A pan-tilt camera stands on the flat sheet-metal deck of a robot that works in the rain. Its cable enters the deck below it, and water must not follow.

- The camera's foot is flat and 135 mm in diameter.
- The cable hole in the deck is 25 mm, on the same centre.
- Four M4 screws on a 100 mm circle come up from below into the foot.
- A metal spacer at each screw, 10 mm in diameter and 2 mm high, fixes the gap between foot and deck.
- The seal should hold the loose spacers in place while the camera is set down.
- Temperatures run from -20 to 45 °C.

The camera may be taken off for repair. One seal a robot, 30 a year.

The spacers set a 2 mm gap, so the seal must be soft enough to fill it without lifting the foot off them. I use 3 mm closed-cell EPDM foam, which is squeezed by a third, stays springy in frost and soaks up no water. It is laser-cut, so it needs no die.

The ring is 120 mm outside and 80 mm inside, a 20 mm band centred on the screw circle. It stays 7.5 mm inside the camera's edge, where sun and fingers don't reach it.

Four holes of 9.7 mm are slightly smaller than the spacers, so the foam grips them during assembly. About 5 mm of foam remains on both sides of each hole. The outer strip keeps water from the screws, and it alone guards their holes: water that got past it could run down beside a screw into the deck. The inner strip only keeps such water out of the cable hole, so a ring with a torn outer strip is replaced when the camera goes back on.

The model, in CadQuery:

```python
"""Camera gasket."""

import cadquery as cq

FOAM_T = 3
SPACER_HOLE = 9.7

gasket = (
    cq.Workplane("XY")
    .circle(120 / 2)
    .circle(80 / 2)
    .extrude(FOAM_T)
    .faces(">Z")
    .workplane(origin=(0, 0, FOAM_T))
    .polarArray(100 / 2, 45, 360, 4)
    .hole(SPACER_HOLE)
)

result = gasket
```
